This crank turns a disconnector's 12 mm shaft into a push on a link. There are two on each shaft, 6,000 a year, each in a 20 mm gap between insulating blocks.

Datum is the middle of the gap, where the 3 mm link runs; the crank sits to its left and needs 0.2 mm of air. The link's pin is 23 mm from the shaft axis, and its 8 mm end is riveted into the crank. The arm swings 96 degrees, from 60 degrees below straight back, through the bottom, to 24 degrees below straight forward.

Ten millimetres left, the block begins; round the shaft it has a recess of 14 mm radius. Fifteen millimetres left is the edge of a live terminal, 24 mm in front of the shaft and 17 mm below. The crank is earthed and must keep 8 mm from it.

Allow 4 kN from the link, an estimate to be tested: at most 4 x 23 = 92 Nm.

Near the open end the arm passes a live terminal, so it has to be thin, while the grip on the shaft needs length. Sintering gives both levels in one pressing: a 4.5 mm arm and a hub 24 mm across and 12 mm long. The arm clears the terminal by 15 - 1.7 - 4.5 = 8.8 mm. The hub reaches 3.7 mm into the block's recess, well behind the terminal.

A 5 mm cross hole takes a spring pin through hub and shaft. At 92 Nm the pin presses on the 6 mm hub walls with 92,000 / (18 x 6 x 5) = 170 MPa. The hole runs along the arm. In mid-swing the link pushes square to it, so the hole weakens the shaft least there.

Beside the hub the drill runs out into the arm's face. Hole edges work hard here, so the part is hardened and still to be tested. The link pin's 8.1 mm hole is countersunk by 1 mm, so its rivet ends flush and costs no clearance.

The part in build123d (millimetres):

```python
"""Inner crank. The origin is on the shaft's axis, at the arm's face beside the link, 1.7 mm left of the gap's middle; z points left, x along the arm."""

from build123d import *

SHAFT_HOLE = 12.1
JOINT_HOLE = 8.1
SINK = 1
INNER_R = 23
INNER_W = 21
INNER_T = 4.5
HUB_D = 24
HUB_L = 12
HUB_PIN = 5
CROSS_PIN = 5
CROSS_DEPTH, CROSS_POINT = HUB_D + 0.5, 1.5  # the drill runs out in the arm's face; both ends lie open between the blocks
UP = (Align.CENTER, Align.CENTER, Align.MIN)
DOWN = (Align.CENTER, Align.CENTER, Align.MAX)


def inner_crank_blank():
    with BuildPart() as crank:
        with BuildSketch():
            SlotCenterPoint((INNER_R / 2, 0), (INNER_R, 0), INNER_W)
        extrude(amount=INNER_T)
        Cylinder(HUB_D / 2, HUB_L, align=UP)
        Hole(SHAFT_HOLE / 2)
        with Locations((INNER_R, 0, INNER_T)):
            CounterSinkHole(JOINT_HOLE / 2, JOINT_HOLE / 2 + SINK, counter_sink_angle=90)
    return crank.part


with BuildPart() as crank:
    add(inner_crank_blank())
    with Locations(Location((CROSS_DEPTH - HUB_D / 2, 0, HUB_PIN), (0, 90, 0))):
        Cylinder(CROSS_PIN / 2, CROSS_DEPTH + 1, align=DOWN, mode=Mode.SUBTRACT)
        Cone(CROSS_PIN / 2, 0, CROSS_POINT, align=UP, mode=Mode.SUBTRACT)

result = crank.part
```
